Four equal rods carry the plate of a mower's cutter lift, and two of them also guide the sliding motor cup. Datum: the rod's foot, z up, mm.
- Foot: a moulded post with a 5.5 hole on the rod's axis and 5 of plastic under the rod. The rod must be able to shift a little there until the cup has aligned it.
- Head: a 3 mm aluminium plate, underside at z 76, also with a 5.5 hole.
- Cup: acetal bushes, bore 10.04, sliding over 45 of the length.
- Lift drive: up to 300 N, shared by the two guides.
- Side load on a guide: 40 N.
- Inside a sealed but sometimes damp body. 12,000 a year.

Making guides and plain posts alike gives one part at 12,000 a year. It is a length of bright 303 stainless bar: faced and tapped at both ends, then ground, since acetal wants a smooth, rust-free partner.

Ground to 9.94 mm, the rod has 0.1 mm of play in the bushes. At that diameter stiffness is no concern: 40 N at the middle of 76 mm bends it by about 0.004 mm, even if the ends are taken as hinged.

Both ends have an M5 thread 11 mm deep. A 12 mm screw finds 7 mm of thread at the foot and 9 mm at the head, ample for 150 N. The flat foot can slide on its post by the play of the screw in its 5.5 mm hole, and is tightened once the cup runs freely. Chamfers of 0.5 mm help the bushes on.

The model, in CadQuery:

```python
"""Guide rod."""

import math
import cadquery as cq

ROD_D = 10
ROD_Z = 120
BRIDGE_Z = 196


def tan(degrees):
    return math.tan(math.radians(degrees))


def turned(points):
    """An outline in (r, z), revolved about z."""
    return cq.Workplane("XZ").polyline(points).close().revolve(360, (0, 0, 0), (0, 1, 0))


def tapped(d, depth):
    """A blind thread under the origin, with the drill's hole and point below it."""
    core = {3: 2.5, 4: 3.3, 5: 4.2, 6: 5}[d] / 2
    return turned([(0, 0), (d / 2, 0), (d / 2, -depth), (core, -depth), (core, -depth - 3), (0, -depth - 3 - core * tan(31))])


ROD_L, ROD_TAP = BRIDGE_Z - ROD_Z, 11
ROD = [(0, 0), (ROD_D / 2 - 0.5, 0), (ROD_D / 2 - 0.03, 0.5), (ROD_D / 2 - 0.03, ROD_L - 0.5), (ROD_D / 2 - 0.5, ROD_L), (0, ROD_L)]

guide = (
    turned(ROD)
    .cut(tapped(5, ROD_TAP).mirror("XY"))
    .cut(tapped(5, ROD_TAP).translate((0, 0, ROD_L)))
)

result = guide
```
